The wearer of an exoskeleton stands in ordinary shoes on a metal footplate. A layer between them should cushion the shoe, keep it from slipping and protect two sensors.

Datum: centre of the heel cup, measured forward along the plate.
- Plate: 118 wide. It is flat to 128, then curves up by 6° at R200, runs flat for 62, curves up by 14° at R60, and runs flat for 45 to a toe with R40 corners. Nine windows go through it, the largest 50 × 32; a rubber sole closes them from below.
- Heel cup: inner radius 46, round the rear half.
- Force sensors on the plate: Ø25 × 0.5, one 4 behind the datum, one in the middle of the 62 flat, with flat tails. They must feel the shoe's pressure. The tails come out of the ankle's upright, which stands on an ear at the plate's outer side, its inner face 57 from the midline. They come in 36 ahead of the datum, and part 45 from the midline: one runs straight to the heel sensor, the other straight to the midline at 96 ahead, then along it to the front sensor.
- Load: up to 1,000 N on one foot. Wet shoes, wiping.
- 200 a year, left and right alike.

The layer must pass pressure on to the sensors and follow a plate that curves gently in one direction. A flat sheet of closed-cell foam with a ribbed top, 4 mm thick over the ribs, does both: it beds over the 0.5 mm films and bends to the toe as it is bonded down, so nothing has to be moulded.

The outline is symmetric, so one rule die cuts the part for both feet. The heel has a 45.5 mm radius, 0.5 mm inside the cup. From there the sides widen to the plate's full 118 mm, and the toe has the plate's R40 corners. Flat, the blank is 315 mm long.

The ribs give the shoe edges to grip. They run across the foot, 3 mm wide, with grooves 2 mm wide and 1 mm deep between them. Ahead of the heel cup water can leave the grooves at the sides, except where the foot strap is fixed to the plate's edges, and a cloth reaches the bottom of them all. Under them 3 mm of foam stays whole, over the sensors, their tails and the plate's windows.

Slots through a plain sheet would grip too, and the same die could cut them. But of seven slanted pairs, three slots would lie across the sensors' tails and bare them to wet shoes and wiping. None would reach the edge, so water wouldn't drain: nine would open into the plate's windows, where it would stand on the sole out of a cloth's reach.

Where the tails come in, the sides alone would end 50 mm from the midline and leave them bare for 7 mm, up to the upright. So the die cuts a tab there on each side, 20 mm wide and out to 56.5 mm from the midline, which is 0.5 mm short of the upright. The inner tab would stand 1 mm over the plate's edge, so it is trimmed off before the sheet is bonded down.

The model, in CadQuery, has both tabs, as the die leaves them:

```python
"""Footbed. x runs to the rear, with the heel cup's centre at x = 36; z = 0 is the underside, which lies on the plate."""

import math
import cadquery as cq

BED_T = 4  # over the ribs
BED_RIBS = (5, 2, 1)  # pitch of the ribs; width and depth of the grooves between them
TAIL_TAB = (20, 56.5)  # covers the sensors' tails up to the upright: width, reach from the midline
HEEL, FOOT_W, ARCH_X, BALL_L, TOE_L, TOE_R = (36, 54), 118, -92, 62, 45, 40  # first the centre and radius of the plate's heel
FOOT_ROLLS = [(200, 6), (60, 14)]
HEEL_CUP_R = 49
HEEL_CUP_T = 6


def polar(r, angle, centre=(0, 0)):
    return centre[0] + r * math.cos(math.radians(angle)), centre[1] + r * math.sin(math.radians(angle))


def allowance(radius, angle):
    return math.radians(angle) * (radius - BED_T / 2)


def roll(radius, angle):
    """The move round a roll whose underside has that radius."""
    return cq.Location((0, 0, radius)) * cq.Location((0, 0, 0), (0, 1, 0), angle) * cq.Location((0, 0, -radius))


def section_at(x):
    """Where the sheet's section at x in the flat lies after bending."""
    if x > ARCH_X:
        return cq.Location((x, 0, 0))
    place, start = cq.Location((ARCH_X, 0, 0)), ARCH_X
    for (radius, angle), flat in zip(FOOT_ROLLS, (BALL_L, TOE_L)):
        length = allowance(radius, angle)
        if x > start - length:
            return place * roll(radius, angle * (start - x) / length)
        place, start = place * roll(radius, angle), start - length
        if x > start - flat:
            return place * cq.Location((x - start, 0, 0))
        place, start = place * cq.Location((-flat, 0, 0)), start - flat
    return place


def heel_flat():
    """The flat from the arch to the heel, with its tabs."""
    y, heel = FOOT_W / 2, HEEL_CUP_R - HEEL_CUP_T / 2 - 0.5
    centre, side, r = (HEEL[0], 0), (ARCH_X + 6, y - 40), 40
    # direction of the normal to the line that touches both the heel's and the side's arc
    normal = math.degrees(math.atan2(side[1], side[0] - centre[0]) - math.acos((heel - r) / math.dist(centre, side)))
    touch, middle = polar(r, normal, side), polar(r, (normal + 90) / 2, side)
    flat = (
        cq.Workplane("XY")
        .moveTo(ARCH_X, -y)
        .lineTo(side[0], -y)
        .threePointArc((middle[0], -middle[1]), (touch[0], -touch[1]))
        .lineTo(*polar(heel, -normal, centre))
        .threePointArc((HEEL[0] + heel, 0), polar(heel, normal, centre))
        .lineTo(*touch)
        .threePointArc(middle, (side[0], y))
        .lineTo(ARCH_X, y)
        .close()
        .extrude(BED_T)
    )
    # a tab on each side, for either foot; the inner one is trimmed off
    return flat.union(cq.Workplane("XY").box(TAIL_TAB[0], 2 * TAIL_TAB[1], BED_T, centered=(True, True, False)))


def rolled(radius, angle):
    """The sheet round a roll that starts at x = 0."""
    axis = radius - BED_T / 2
    return cq.Workplane("YZ").center(0, BED_T / 2).rect(FOOT_W, BED_T).revolve(angle, (0, axis, 0), (1, axis, 0))


def front_flat(length):
    """A flat of full width that runs forwards from x = 0."""
    return cq.Workplane("XY").box(length, FOOT_W, BED_T, centered=(False, True, False)).translate((-length, 0, 0))


ball = front_flat(BALL_L)
toe = front_flat(TOE_L).edges("|Z and <X").fillet(TOE_R)

body = heel_flat()
start = ARCH_X
for (radius, angle), flat, length in zip(FOOT_ROLLS, (ball, toe), (BALL_L, TOE_L)):
    body = body.union(cq.Workplane(obj=rolled(radius, angle).val().moved(section_at(start))))
    start -= allowance(radius, angle)
    body = body.union(cq.Workplane(obj=flat.val().moved(section_at(start))))
    start -= length

# the grooves between the ribs, across the foot
pitch, width, depth = BED_RIBS
groove = cq.Workplane("XY").box(width, 2 * FOOT_W, 2 * depth).translate((0, 0, BED_T)).val()
grooves = [groove.moved(section_at(pitch * (k + 0.5))) for k in range(-46, 16)]  # from toe to heel

result = body.cut(cq.Workplane(obj=cq.Compound.makeCompound(grooves)))
```
